A robot-joint reducer delivers its torque through this rotating piece. Heights are from the unit's back; groups centre on 60, 180 and 300°.

- Driven link: face at 125; spigot 128, chamfered 1, shorter than its 5 mm deep register; M10 screws on a 224 circle, six a group, 13° apart; M16 on 172, pairs 20° apart; 10 mm dowel at radius 95, 60°.
- Bearing inner ring: bore 200, heights 73 to 97. Seal lips run on 245, at 102 and 112.
- Three crank bearings, 62 across, at radius 63, 0/120/240°; backs at 96.45, held by 2 mm circlips. Gears, 104 across, turn at 106 to 118. The input pinion, 30 across, comes up through the middle from the back and drives them.
- End plate: face at 31; M16 bolts on 144, pairs 23° apart; 12 mm dowels at radii 52, 54, 54.
- Two discs orbit by 2.2 between 31 and 73. Their windows span radii 39 to 89, 40 clear of the crank axes.
- 7,840 Nm at the output, half through the end plate; tilt 7,050 Nm; thrust 19.6 kN.
- 1,200 a year.

Two discs lie between the output face and the end plate, so the carrier reaches through their windows with three posts. Cast in one piece with them, in steel, it needs no joint at their feet, where tilt and torque bend them most. The casting is quenched and tempered, then machined; normalising alone leaves the usual manganese grades at about 155 to 200 HB, too soft for the feet.

- The posts span radii 42 to 86 and keep 3 mm from the windows. The orbit takes 2.2 of that.
- Their feet have R10. The inner face is set back to height 80, so that this radius passes the front disc by 0.34.
- Gear pockets, 110 across and 22 deep, clear the tips by 3 mm and leave a 4.5 mm rim under the seal's track.
- A 23 mm web carries the crank bearings, in press-fit seats with circlip grooves.
- Crank seats and dowel holes are finished with the end plate bolted on, so that both ends of each crank line up.

Order a manganese grade at 220 to 260 HB; the feet have little margin.

The part in CadQuery (millimetres):

```python
"""Carrier."""

import math
import cadquery as cq

LENGTH = 125
EDGE = 0.5  # broken edges
LEAD = 1  # lead-in chamfers of seats
TURNED_CORNER = 0.8  # the lathe tool's nose, in the steps of case and carrier
DRILL_POINT = 140
PITCH = {8: 1.25, 10: 1.5, 12: 1.75, 16: 2}  # ISO coarse threads
CRANKS = 3
CRANK_RADIUS = 63
BAND_LOW, BAND_HIGH = 31, 73  # the pin band, in which the discs run
BAND_MIDDLE = (BAND_LOW + BAND_HIGH) / 2
BAND_WIDTH = BAND_HIGH - BAND_LOW
MAIN_BORE = 200
MAIN_WIDTH = 24
MAIN_SHOULDER = 212
MAIN_SHAFT = MAIN_BORE + 0.02
MAIN_TOP = BAND_HIGH + MAIN_WIDTH
CARRIER_D = 245
SEAL_FLOOR = 98
POCKET_D = 110
POCKET_FLOOR = 103
REGISTER_D, REGISTER_DEPTH = 128, 5  # H7, locates the driven link
WELL_D = 120
CENTRE_HOLE = 54  # also in the end plate
SECTORS = [360 / CRANKS * (k + 0.5) for k in range(CRANKS)]  # midway between the cranks
SMALL_CIRCLE, SMALL_STEP, SMALL_COUNT, SMALL_THREAD = 224, 13, 6, 10
SMALL_DEPTH = 18
LARGE_CIRCLE, LARGE_STEP, LARGE_COUNT, LARGE_THREAD = 172, 20, 2, 16
LARGE_DEPTH = 24
LOCATOR_RADIUS, LOCATOR_D = 95, 10  # H7, for the driven link's dowel
LOCATOR_DEPTH = 15
POST_INNER, POST_OUTER, POST_FLANK, POST_CORNER = 42, 86, 43, 14  # radii; the flanks are arcs about the cranks
POST_ROOT = 10  # radius round each post's foot
POST_FOOT = BAND_HIGH + 7  # the inner face is set back to keep that radius out of the discs' way; the main bearing's inner ring guides the front disc
BOLT_CIRCLE = 144
BOLT_STEP = 23
BOLT_THREAD = 16
BOLT_SEAT = 17
BOLT_DEPTH = 30
DOWEL_D, DOWEL_LENGTH = 12, 40  # ISO 8734 m6, in holes that are reamed through the bolted pair
DOWEL_RADII = (52, 54, 54)  # one is set in, so that the plate goes back on only as it was bored
DOWEL_SEAT = DOWEL_D - 0.02
DOWEL_DEPTH = DOWEL_LENGTH - (BAND_LOW - BOLT_SEAT) + 0.5
TAPER_OD = 62
TAPER_T = 21.25
FRONT_SEAT = TAPER_OD - 0.02
WASHER_T = 2.2
CUP_BACK = BAND_WIDTH / 2 + WASHER_T + TAPER_T  # from the middle of the band
BORE_CLIP_T, BORE_CLIP_GROOVE, BORE_CLIP_SLOT = 2, 65, 2.15  # DIN 472, 62 x 2
FRONT_CLIP_Z = BAND_MIDDLE + CUP_BACK
FRONT_GROOVE_Z = FRONT_CLIP_Z + BORE_CLIP_T - BORE_CLIP_SLOT


def polar(radius, angle):
    return radius * math.cos(math.radians(angle)), radius * math.sin(math.radians(angle))


def in_sectors(circle, count=1, step=0):
    """Places on a circle, in a centred group midway between each two cranks."""
    return [polar(circle / 2, middle + (k - (count - 1) / 2) * step) for middle in SECTORS for k in range(count)]


CRANK_PLACES = [polar(CRANK_RADIUS, 360 / CRANKS * k) for k in range(CRANKS)]
SMALL_PLACES = in_sectors(SMALL_CIRCLE, SMALL_COUNT, SMALL_STEP)
LARGE_PLACES = in_sectors(LARGE_CIRCLE, LARGE_COUNT, LARGE_STEP)
LOCATOR_PLACE = polar(LOCATOR_RADIUS, SECTORS[0])
BOLT_PLACES = in_sectors(BOLT_CIRCLE, 2, BOLT_STEP)
DOWEL_PLACES = [polar(radius, middle) for radius, middle in zip(DOWEL_RADII, SECTORS)]


def turned(*corners):
    """A turned shape, from the (diameter, height) corners of its half section."""
    return cq.Workplane("XZ").polyline([(d / 2, z) for d, z in corners]).close().revolve(360, (0, 0, 0), (0, 1, 0))


def point_length(d, angle=DRILL_POINT):
    return d / 2 / math.tan(math.radians(angle / 2))


def tap_drill(thread):
    return round(thread - PITCH[thread] + 0.01, 1)


def drill_depth(thread, depth):
    return depth + 3 * PITCH[thread]


def blind_hole(d, depth, core, core_depth):
    """A countersunk hole, tapped or reamed to depth, that ends in its drill's point; it runs down from z = 0."""
    return turned((0, 0), (d + 2 * EDGE, 0), (d, -EDGE), (d, -depth), (core, -depth), (core, -core_depth), (0, -core_depth - point_length(core)))


def tapped_hole(thread, depth):
    return blind_hole(thread, depth, tap_drill(thread), drill_depth(thread, depth))


def reamed_hole(d, depth):
    return blind_hole(d, depth, round(d - 0.2, 1), depth + 1)


def through_hole(d, length, lead=EDGE):
    """A hole up from z = 0, with both mouths chamfered."""
    return turned((0, 0), (d + 2 * lead, 0), (d, lead), (d, length - lead), (d + 2 * lead, length), (0, length))


def at_places(tool, places, z=0):
    """Copies of a tool at places on the height z."""
    return cq.Workplane("XY", origin=(0, 0, z)).pushPoints(places).eachpoint(lambda loc: tool.val().moved(loc), True)


carrier = turned(
    (CENTRE_HOLE, POST_FOOT), (MAIN_SHAFT - 2 * LEAD, POST_FOOT), (MAIN_SHAFT, POST_FOOT + LEAD), (MAIN_SHAFT, MAIN_TOP),
    (MAIN_SHOULDER, MAIN_TOP), (MAIN_SHOULDER, SEAL_FLOOR),
    (CARRIER_D - 2 * EDGE, SEAL_FLOOR), (CARRIER_D, SEAL_FLOOR + EDGE), (CARRIER_D, LENGTH - EDGE), (CARRIER_D - 2 * EDGE, LENGTH),
    (REGISTER_D + 2 * EDGE, LENGTH), (REGISTER_D, LENGTH - EDGE), (REGISTER_D, LENGTH - REGISTER_DEPTH),
    (WELL_D, LENGTH - REGISTER_DEPTH), (WELL_D, POCKET_FLOOR), (CENTRE_HOLE, POCKET_FLOOR))
inner_corners = ((MAIN_SHOULDER, SEAL_FLOOR), (REGISTER_D, LENGTH - REGISTER_DEPTH), (WELL_D, POCKET_FLOOR))
carrier = (
    carrier.edges("%CIRCLE")
    .filter(lambda e: any(abs(e.radius() - d / 2) < 0.01 and abs(e.Center().z - z) < 0.01 for d, z in inner_corners))
    .fillet(TURNED_CORNER)
)

# the three posts that join carrier and end plate
plan = (
    cq.Sketch()
    .circle(POST_OUTER)
    .circle(POST_INNER, mode="s")
    .parray(CRANK_RADIUS, 0, 360, CRANKS)
    .circle(POST_FLANK, mode="s")
    .reset()
    .vertices()
    .fillet(POST_CORNER)
    .reset()
)
posts = cq.Workplane("XY", origin=(0, 0, BAND_LOW)).placeSketch(plan).extrude(POST_FOOT - BAND_LOW)
carrier = (
    carrier.union(posts)
    .edges()
    .filter(lambda e: abs(e.Center().z - POST_FOOT) < 0.01 and math.hypot(e.Center().x, e.Center().y) > 1)  # not the rims about the axis
    .fillet(POST_ROOT)
)

# gear pockets
pocket = turned((0, POCKET_FLOOR), (POCKET_D, POCKET_FLOOR), (POCKET_D, LENGTH - EDGE), (POCKET_D + 2 * EDGE, LENGTH), (0, LENGTH))
carrier = carrier.cut(at_places(pocket, CRANK_PLACES))

# crank bearing seats
seat = through_hole(FRONT_SEAT, POCKET_FLOOR - POST_FOOT)
carrier = carrier.cut(at_places(seat, CRANK_PLACES, POST_FOOT))

# circlip grooves
groove = cq.Workplane("XY").circle(BORE_CLIP_GROOVE / 2).extrude(BORE_CLIP_SLOT)
carrier = carrier.cut(at_places(groove, CRANK_PLACES, FRONT_GROOVE_Z))

for hole, places in ((tapped_hole(SMALL_THREAD, SMALL_DEPTH), SMALL_PLACES), (tapped_hole(LARGE_THREAD, LARGE_DEPTH), LARGE_PLACES), (reamed_hole(LOCATOR_D, LOCATOR_DEPTH), [LOCATOR_PLACE])):
    carrier = carrier.cut(at_places(hole, places, LENGTH))
for hole, places in ((tapped_hole(BOLT_THREAD, BOLT_DEPTH), BOLT_PLACES), (reamed_hole(DOWEL_SEAT, DOWEL_DEPTH), DOWEL_PLACES)):  # in the posts
    carrier = carrier.cut(at_places(hole.rotate((0, 0, 0), (1, 0, 0), 180), places, BAND_LOW))

result = carrier
```
